On top of a battery's flame arrester, a porous ring 36 mm outside and 28 mm inside, we need the filler through which the keeper pours water, with a flip cap that opens at under 15 N. From the ring's top face as datum, the water tube, 14 mm outside and 12 mm inside, starts 13 mm down; the vent cup's rim, 48.5 mm across, is 6 mm down; and the shut cap has a 45.6 mm bore and a ceiling 6 mm up. The cap turns on a 3 x 14 mm pin (3.3 mm over the knurl at one end), 28.5 mm from the axis and 3.5 mm up, through a knuckle 8.6 mm wide; opposite, its springy hasp has a window 3.9 mm wide, with its lower edge 3.3 mm down and its inner face 22.6 mm from the axis. Gas leaving the ring's outer face, 38 litres an hour, must escape with the cap shut, and none may slip past the ring's end; acid mist is about, and 20,000 are made a year.

Water must go down the middle while gas leaves round the outside, so the funnel has two walls with the ring's end sealed between them. It is injection moulded in ABS, which stands acid mist and takes cement.

Inside, a 27.2 mm spigot enters the ring's bore with 0.4 mm play a side. Outside, a band 45 mm across and 5 mm deep stands 2.5 mm clear of the ring. Eight slits of 1.2 mm let the gas out: 10,600 mm³/s / 45 mm² = 0.24 m/s, as they narrow a little upward. The band leans 3°, because the mould's halves shut on each other in the slits.

The mouth is 39.6 mm wide, and its floor slopes so that water runs to an 8.5 mm spout. The spout is 11.8 mm outside, to be cemented in the 12 mm tube.

Two ears, 2.5 mm thick, hold the hinge pin in 3.1 mm holes, one of them gripping its knurl, and a pad backs the band behind them. Opposite, a barb stands 1 mm proud. Its upper ramp lets the hasp snap on, and its lower one lets a lifting thumb spring it off; that force is to be tested.

The model, in CadQuery:

```python
"""Funnel. Its slit band starts at z = 0, the ring's top face is at z = 5, and the hinge ears point to +x.

FUNNEL_Z and HINGE_Z are heights above the battery's foot.
"""

from math import radians, tan
import cadquery as cq

DRAFT = 1
SHUT_OFF_DRAFT = 3
GLUE_GAP, PLAY, ROUGH_PLAY = 0.1, 0.2, 0.4  # a side: cemented, moulded, cast or fired
BLEND_R = 0.8
VENT_T = 2
ARRESTER_D = 36
ARRESTER_BORE = 28
FUNNEL_D, FUNNEL_Z, BAND_H, SLITS, SLIT_W = 45, 396, 5, 8, 1.2
RIM_D, RIM_T, BOWL_T, BOWL_FALL, THROAT_H, SPOUT_H, SPOUT_BORE = 43, 1.7, 2, 1.8, 8, 10, 8.5
DIP_D = 14
DIP_T = 1
CAP_H = 8
CAP_TOP_T = 2
HINGE_R = 28.5
HINGE_Z = 404.5
EAR_R = 32
EAR_H = 12
EAR_T = 2.5
EAR_EDGE_R = 1.5
PIN_L = 14
EAR_HOLE = 3.1
EAR_HEEL_R, EAR_HEAD_R, ARM_H, SWING_R, PAD_T, PAD_W = 23.8, 25.4, 4.7, 4.9, 2.6, 13.5
BARB_W, BARB_H, BARB_Z, BARB_OUT, BARB_RISE = 3.5, 3.4, 1.5, 1, 1
CAP_DEPTH = CAP_H - CAP_TOP_T


def lean(height, angle=DRAFT):
    """How far a drafted wall moves in over its height."""
    return abs(height) * tan(radians(angle))


def boss(d, z, h, draft=DRAFT, end_d=None):
    """A round boss or hole, d across at z, that narrows over h (downward if negative)."""
    end_d = d - 2 * lean(h, draft) if end_d is None else end_d
    cone = cq.Solid.makeCone(d / 2, end_d / 2, abs(h), cq.Vector(0, 0, z), cq.Vector(0, 0, h))
    return cq.Workplane(obj=cone)


rim_h = BAND_H + CAP_DEPTH
spigot_d, spout_d = ARRESTER_BORE - 2 * ROUGH_PLAY, DIP_D - 2 * DIP_T - 2 * GLUE_GAP
arm_root = FUNNEL_D / 2 - 2 * VENT_T
hinge = cq.Workplane("XZ", origin=(HINGE_R, 0, HINGE_Z - FUNNEL_Z))

# arm, hollowed to clear the knuckle's swing
funnel = (
    cq.Workplane("XY", origin=(arm_root, 0, 0))
    .rect(HINGE_R - arm_root, PIN_L, centered=(False, True))
    .extrude(ARM_H, taper=DRAFT)
    .cut(hinge.circle(SWING_R).extrude(PIN_L, both=True))
)

for side in (1, -1):  # ears, deepest at the heel
    ear_y = side * (PIN_L - EAR_T) / 2
    ear = (
        cq.Workplane("XY")
        .moveTo(EAR_HEEL_R, ear_y)
        .rect(EAR_R - EAR_HEEL_R, EAR_T, centered=(False, True))
        .workplane(offset=EAR_H)
        .moveTo(EAR_HEAD_R, ear_y)
        .rect(EAR_R - lean(EAR_H) - EAR_HEAD_R, EAR_T - 2 * lean(EAR_H), centered=(False, True))
        .loft(ruled=True)
        .faces(">Z")
        .edges("|Y")
        .fillet(EAR_EDGE_R)
    )
    funnel = funnel.union(ear)
funnel = funnel.cut(hinge.circle(EAR_HOLE / 2).extrude(PIN_L, both=True))

# Band, slit so that gas gets out under the cap; the mould's halves shut on each other in the slits
channel = (  # for the arrester, between band and spigot
    boss(FUNNEL_D - 2 * VENT_T, 0, BAND_H)
    .cut(boss(spigot_d, BAND_H, -BAND_H))
    .faces(">Z")
    .edges()
    .fillet(BLEND_R)
)
slits = (
    cq.Workplane("XY")
    .polarArray(FUNNEL_D / 2, 180 / SLITS, 360, SLITS)
    .rect(3 * VENT_T, SLIT_W)
    .extrude(BAND_H, taper=DRAFT)
)
pad = (  # pad that backs the band behind the hinge
    cq.Workplane("XY", origin=(ARRESTER_D / 2 + ROUGH_PLAY, 0, BAND_H))
    .rect(PAD_T, PAD_W, centered=(False, True))
    .extrude(-BAND_H, taper=DRAFT)
)
barb = (  # barb for the cap's hasp: a lead-in above, a ramp that lets go below
    cq.Workplane("XZ", origin=(PLAY - FUNNEL_D / 2, 0, BARB_Z))
    .polyline([(0, 0), (PLAY, 0), (PLAY, BARB_H), (-BARB_OUT - PLAY, BARB_RISE + PLAY), (-BARB_OUT - PLAY, BARB_RISE)])
    .close()
    .extrude(BARB_W / 2, both=True)
)
funnel = (
    funnel.union(boss(FUNNEL_D, 0, BAND_H, SHUT_OFF_DRAFT))
    .cut(channel)
    .cut(slits)
    .union(pad)
    .union(barb)
)

# Bowl, throat and spout
bowl_r, throat_r, spout_r, end = RIM_D / 2 - RIM_T, spigot_d / 2 - VENT_T, SPOUT_BORE / 2, -THROAT_H - SPOUT_H
bore = (
    cq.Workplane("XZ")
    .polyline([
        (0, end), (spout_r, end), (spout_r + PLAY, -THROAT_H), (throat_r - PLAY, VENT_T / 2), (throat_r, BAND_H + BOWL_T),
        (bowl_r - PLAY, BAND_H + BOWL_T + BOWL_FALL), (bowl_r, rim_h), (0, rim_h),
    ])
    .close()
    .revolve(360, (0, 0, 0), (0, 1, 0))
)
funnel = (
    funnel.union(boss(FUNNEL_D - 2 * lean(BAND_H, SHUT_OFF_DRAFT), BAND_H, VENT_T, end_d=RIM_D))
    .union(boss(RIM_D, BAND_H + VENT_T, rim_h - BAND_H - VENT_T))
    .union(boss(spigot_d - 2 * lean(BAND_H), 0, -THROAT_H, end_d=DIP_D))
    .union(boss(spout_d, -THROAT_H, -SPOUT_H))
    .cut(bore)
)

result = funnel
```
